Four 5 mm cables pass through the middle of a robot's forearm drive, and this part keeps them off a hollow shaft of 23 mm bore that spins round them at up to 3,750 r/min. Measured from the part's rear end, that shaft surrounds it from 11 to 265 mm, a 20 x 32 x 7 ball bearing in the drive's pulley supports it at 3 to 10, and a 20 mm bore in the aluminium forearm, at 325 to 340, holds it and turns it with the forearm through ±180°. An edge bush with a 14 mm hole must fit in its rear mouth; 300 a year.

Four 5 mm cables laid in a square need a 12.1 mm circle, so they pass the 14 mm bush. The bush needs a wall round it, which leads to a 17 mm bore. With 2 mm of wall the outside is 21 mm, which keeps 1 mm of air to the spinning shaft.

That is a drawn 6061 tube, light and smooth inside, so only its ends are turned. The front end is reduced to 19.97 over 16 mm and glued 15 mm deep into the forearm. The rear end is 19.98 over 12 mm and slides into the bearing, which can then be drawn off with the pulley, once the edge bush with its 22 mm flange is out. The ends are chamfered 0.3 mm. The whole tube is 340 mm long.

The part in CadQuery (millimetres):

```python
"""Cable tube, along z. Its rear end, from which the brief measures, is at z = -41, and its front end at z = 299."""

import cadquery as cq

FOREARM_LENGTH = 700
PLAY, FINE_PLAY = 0.03, 0.02  # comes off the front end, which is glued; off the rear end, which slides into its bearing

SW25_OUT = 44
NOSE_END = 250
NOSE_SEAT = 234
PULLEY_FLANGE_T, PULLEY_WIDTH, PULLEY_NOSE = 2, 11, 1
J4_PLATE_T, J4_PLATE_LEDGE = 10, -6
B6804 = (20, 32, 7)
PULLEY_L = PULLEY_FLANGE_T + PULLEY_WIDTH + PULLEY_NOSE
J4_BEARING = J4_PLATE_LEDGE - J4_PLATE_T
J4_SHAFT_REAR = J4_BEARING - PULLEY_L
J4_HUB = (40, B6804[2] + 1)  # behind the J4 pulley's flange; its bearing carries the cable tube's free end

TUBE_D, TUBE_WALL, TUBE_ENDS = 21, 2, B6804[0]
TUBE_REAR, TUBE_REAR_L = J4_SHAFT_REAR - J4_HUB[1] - 3, 12
TUBE_FRONT_L = 15
COLLAR_START = NOSE_END + 2 - FOREARM_LENGTH

J4_RECESS = NOSE_SEAT + SW25_OUT - FOREARM_LENGTH - COLLAR_START
TUBE_SEAT = J4_RECESS + 6
TUBE_END = FOREARM_LENGTH + COLLAR_START + TUBE_SEAT + TUBE_FRONT_L
TUBE_BORE = TUBE_D - 2 * TUBE_WALL
FRONT_SHOULDER = TUBE_END - TUBE_FRONT_L - 1
LEAD = 0.3

tube = (
    cq.Workplane("XY", origin=(0, 0, TUBE_REAR))
    .circle((TUBE_ENDS - FINE_PLAY) / 2)
    .extrude(TUBE_REAR_L)
    .faces(">Z")
    .workplane()
    .circle(TUBE_D / 2)
    .extrude(FRONT_SHOULDER - TUBE_REAR - TUBE_REAR_L)
    .faces(">Z")
    .workplane()
    .circle((TUBE_ENDS - PLAY) / 2)
    .extrude(TUBE_END - FRONT_SHOULDER)
    .edges("<Z or >Z")
    .chamfer(LEAD)
    .faces(">Z")
    .workplane()
    .hole(TUBE_BORE)
)

result = tube
```
